Three evaporation sources lie side by side over a steel tray in a vacuum coater. Vapour and spatter from one must not reach the next. A partition goes into each of the two gaps, so 80 are needed a year.

Datum: the top of the tray's floor, at the chamber's axis.

- Sources run along y at x = -26, 0 and 26. They lie 27.7 mm high on live copper holders, 22 mm wide and 5 mm thick, which the partition may not touch.
- At one end the holders are joined in a common plate, with a 4 mm slot at x = ±13. Slid fully in, its slots end at y = 39.
- M3 screws hold the tray at (±23, ±22), and can hold more.
- A 100 mm wafer, centred on the axis and 100 mm or more above the sources, must see all three.
- The sources glow at up to about 1800 °C. Partitions are taken out and blasted clean.

The room between two holders is 26 - 22 = 4 mm, so the partition is a thin upright sheet in the middle of it. At 0.8 mm it leaves 1.6 mm of gap to live copper on each side.

**Height.** At 41 mm it stands 13.3 mm above the sources and cuts the straight line from one charge to the next. It may not be much taller. The flattest useful ray goes from an outer source to the wafer's far edge, 76 mm across in 100 mm of height, and passes the partition 13 x 100/76 = 17 mm above the source.

**Length.** 72 mm, to y = ±36, stays 3 mm short of the slots' ends when the common plate is fully in.

**Foot.** The sheet is folded into a 16 mm foot with two holes that fall on the tray's screws, so it needs no fixings of its own.

It is laser cut from 304 and folded once. Bare stainless stands heat and blasting, and has no coating to give off gas.

The part in OpenSCAD (millimetres):

```openscad
// Divider for the gap at x = 13. The origin lies on the tray's floor in the middle of the upright sheet,
// 13 mm from the chamber's axis; turned half round about that axis, the same part fits the gap at x = -13.

$fn = 96;

CLEAR_3 = 3.4;  // clearance hole
SOURCE_PITCH = 26;
TRAY_W = 84;
TRAY_H = 41;
TRAY_T = 0.8;
TRAY_R = 12;
DIVIDER_L = 72;
DIVIDER_FOOT = 16;
TRAY_SCREWS = [46, 44];
eps = 0.01;

function arc(c, r, a0, a1, n = 24) =
    [for (i = [0:n]) let (a = a0 + (a1 - a0) * i / n) c + r * [cos(a), sin(a)]];

// The section of a sheet with a foot along x and a wall, with a bend of inside radius r.
module folded(foot, height, t, r) {
    centre = [t / 2 + r, t + r];
    polygon(concat(
        [[foot, 0]],
        arc(centre, r + t, 270, 180),
        [[-t / 2, height], [t / 2, height]],
        arc(centre, r, 180, 270),
        [[foot, t]]
    ));
}

// The space under the rounded upper corners of the walls that stand along y.
module round_shoulders(length) {
    rotate([90, 0, 90])
        linear_extrude(height = 2 * TRAY_W, center = true)
            hull() {
                translate([-length / 2, -eps])
                    square([length, TRAY_H - TRAY_R + eps]);
                for (i = [-1, 1])
                    translate([i * (length / 2 - TRAY_R), TRAY_H - TRAY_R])
                        circle(TRAY_R);
            }
}

module divider() {
    difference() {
        intersection() {
            rotate([90, 0, 0])
                linear_extrude(height = DIVIDER_L + 2 * eps, center = true)
                    folded(DIVIDER_FOOT, TRAY_H + eps, TRAY_T, TRAY_T);
            round_shoulders(DIVIDER_L);
        }
        for (i = [-1, 1])
            translate([(TRAY_SCREWS[0] - SOURCE_PITCH) / 2, i * TRAY_SCREWS[1] / 2, -eps])
                cylinder(d = CLEAR_3, h = TRAY_T + 2 * eps);
    }
}

divider();
```
